Pushed 15 mm forward by an air cylinder's rod, this part swings four levers at 90 degrees that close a chuck's fingers, and pulls them back again; 400 a year. From the rod's front face, which has an 11 x 3.5 socket and an M6 thread, each lever's roller (12 mm diameter, 6 wide, in a 6.3 mm fork) sits 36 mm ahead at 15 mm radius when open, and 19 mm ahead at 21.8 mm radius when closed; the rollers enter from the front at assembly. A 16 mm guide bore begins 68 mm ahead when open, and the room around is a 38 mm bore with an 11 mm wide way to each lever, 78 mm across. Behind, the cylinder's cap narrows these ways when open: 38 mm across up to 1.3 mm ahead, 66 mm up to 5.3 mm and 68 mm up to 8 mm. At 0.9 MPa the thrust is 2.8 kN, which two levers alone may have to take.

The two roller positions lie on a line at 22 degrees to the axis, so a straight slot does the job. With two levers loaded, each roller presses with 1.4 kN / sin 22° = 3.7 kN on a 6 mm wide flank. That calls for 42CrMo4, turned, milled, hardened, and ground on the closing flanks.

Four fins, 6 mm thick to enter the forks, stand on a core 16.4 mm square. Each slot is 12.1 mm wide and open at the front, so the rollers can slide in. Its inner flank closes the finger and its outer flank, a hook, opens it. The fins reach 74 mm across, which leaves nearly 9 mm of metal outside the closed roller. Their heels are bevelled at 45 degrees.

The nose is 15.97 mm across and ends 79 mm ahead of the rod's face, so 11 mm is in the guide even when open. A pilot centres the rear on the rod, and one M6 screw passes through the middle.

The part in FreeCAD (millimetres):

```python
"""Draw head."""

from math import cos, radians, sin, tan

import FreeCAD as App
import Part
from FreeCAD import Vector

CLEAR = {3: 3.4, 4: 4.5, 5: 5.5, 6: 6.6, 8: 9, 10: 11}
CBORE = {5: 9.5, 6: 11, 8: 14, 10: 17.5}
SLIP = 0.03
LEAD = 0.5  # lead-in chamfer
X, Y, Z = Vector(1, 0, 0), Vector(0, 1, 0), Vector(0, 0, 1)


def polar(r, angle):
    return r * cos(radians(angle)), r * sin(radians(angle))


def chamfered(corners, face):
    """Points in the XZ plane from (z, diameter) or (z, diameter, chamfer) corners; face is the way that the end faces run."""
    spots = [Vector(c[1] / 2, 0, c[0]) for c in corners]
    spots = [spots[0] + X * face, *spots, spots[-1] + X * face]
    points = []
    for before, here, after, corner in zip(spots, spots[1:], spots[2:], corners):
        points += [here + (near - here).normalize() * corner[2] for near in (before, after)] if len(corner) > 2 else [here]
    return points


def outside(*corners):
    return chamfered(corners, -1)


def inside(*corners):
    return chamfered(corners, 1)


FLANGE_X = 154
FLANGE_T = 12
BARREL_X = FLANGE_X + FLANGE_T
BARREL_WALL = 20
LINER_X = BARREL_X + BARREL_WALL
ROD_L = 50
ROD_SOCKET_D = 11
PISTON_L = 18
ROD_X = LINER_X + PISTON_L
JAWS = (0, 90, 180, 270)
GUIDE_D = 16
PIVOT_X = 335
PIVOT_R = 31
TAIL_PIN = (-45, -16)
ROLLER_D = 12
FIN_T = 6
TAIL_PIN_X, TAIL_PIN_R = PIVOT_X + TAIL_PIN[0], PIVOT_R + TAIL_PIN[1]
DRAW_X, DRAW_L, DRAW_PILOT, DRAW_SEAT, NOSE_PLAY = ROD_X + ROD_L, 79, 3, 47, 0.03
FIN_D, FIN_TIP_D, FIN_Z, FIN_KNEE, FIN_END, FIN_FILLET, FIN_LEAD, CORE_R = 74, 54, 2, 20, 41, 0.5, 1, 8.2
FIN_HEEL_D = 55  # the heel backs the hook that opens a finger, and is bevelled at 45 degrees to clear the cap
FIN_SHOULDER = FIN_Z + (FIN_D - FIN_HEEL_D) / 2
DRAW_OUT = outside(
    (-DRAW_PILOT, ROD_SOCKET_D - SLIP, LEAD), (0, ROD_SOCKET_D - SLIP, 0.4), (0, GUIDE_D), (FIN_Z, GUIDE_D, 1), (FIN_Z, FIN_HEEL_D), (FIN_SHOULDER, FIN_D), (FIN_KNEE, FIN_D),
    (FIN_END, FIN_TIP_D), (FIN_END, GUIDE_D - NOSE_PLAY), (DRAW_L, GUIDE_D - NOSE_PLAY, 1))
DRAW_IN = inside((-DRAW_PILOT, CLEAR[6]), (DRAW_SEAT, CLEAR[6]), (DRAW_SEAT, CBORE[6], 0.4), (DRAW_L, CBORE[6]))
CAM_ANGLE, CAM_L, CAM_W, CAM_MOUTH = 22, 18.8, ROLLER_D + 0.1, TAIL_PIN_R + ROLLER_D / 2 + 0.05


def on_cam(run, across):
    """(z, radius) on the draw head: run up the cam slot from the open roller's middle, and across it outward."""
    c, s = polar(1, CAM_ANGLE)
    return TAIL_PIN_X - DRAW_X - run * c + across * s, TAIL_PIN_R + run * s + across * c


def cam_flank(across, r):
    """Where that line along the cam slot lies at the radius r."""
    return on_cam((r - on_cam(0, across)[1]) / sin(radians(CAM_ANGLE)), across)


CAM = [(FIN_END + 2, CAM_MOUTH + 2 + FIN_LEAD, 0), (FIN_END - FIN_LEAD, CAM_MOUTH, 0), (*cam_flank(CAM_W / 2, CAM_MOUTH), 0),
       (*on_cam(CAM_L + CAM_W / 2, CAM_W / 2), 6), (*on_cam(CAM_L + CAM_W / 2, -CAM_W / 2), 6), (*cam_flank(-CAM_W / 2, CORE_R), 5.2), (FIN_END + 2, CORE_R, 0)]


def half_section(out, bore):
    points = out + bore[::-1]
    return Part.Face(Part.makePolygon(points + points[:1]))


def rounded(corners, x_dir=X, y_dir=Y):
    """A face through (x, y, corner radius)."""
    spots = [x_dir * x + y_dir * y for x, y, r in corners]
    bends = []
    for before, here, after, corner in zip(spots[-1:] + spots, spots, spots[1:] + spots[:1], corners):
        r = corner[2]
        if r:
            back, on = (before - here).normalize(), (after - here).normalize()
            half = back.getAngle(on) / 2
            middle = here + (back + on).normalize() * (r / sin(half) - r)
            bends.append([here + back * (r / tan(half)), middle, here + on * (r / tan(half))])
        else:
            bends.append([here])
    edges = []
    for bend, following in zip(bends, bends[1:] + bends[:1]):
        if len(bend) > 1:
            edges.append(Part.Arc(*bend).toShape())
        edges.append(Part.makeLine(bend[-1], following[0]))
    return Part.Face(Part.Wire(edges))


fin, far = FIN_T / 2, FIN_D
corner = [(far, fin, 0), (far, far, 0), (fin, far, 0), (fin, CORE_R, FIN_FILLET), (CORE_R, CORE_R, 0), (CORE_R, fin, FIN_FILLET)]
gap = rounded(corner).extrude(Z * DRAW_L)

cam_face = rounded(CAM, Z, X)
cam_face.translate(Y * -(fin + FIN_FILLET))
cam = cam_face.extrude(Y * (2 * (fin + FIN_FILLET)))

cutters = [gap, cam]
for s in (-1, 1):
    lead = [(FIN_END - FIN_LEAD, s * fin, 0), (FIN_END, s * fin, 0), (FIN_END, s * (fin - FIN_LEAD), 0)]
    lead_face = rounded(lead, Z, Y)
    lead_face.translate(X * TAIL_PIN_R)
    cutters.append(lead_face.extrude(X * far))

# the seam of the revolved faces lies between two fins
head = half_section(DRAW_OUT, DRAW_IN).revolve(Vector(0, 0, 0), Z, 360).rotated(Vector(0, 0, 0), Z, 45)
for angle in JAWS:
    for cutter in cutters:
        head = head.cut(cutter.rotated(Vector(0, 0, 0), Z, angle))

result = head.removeSplitter()
Part.show(result)
```
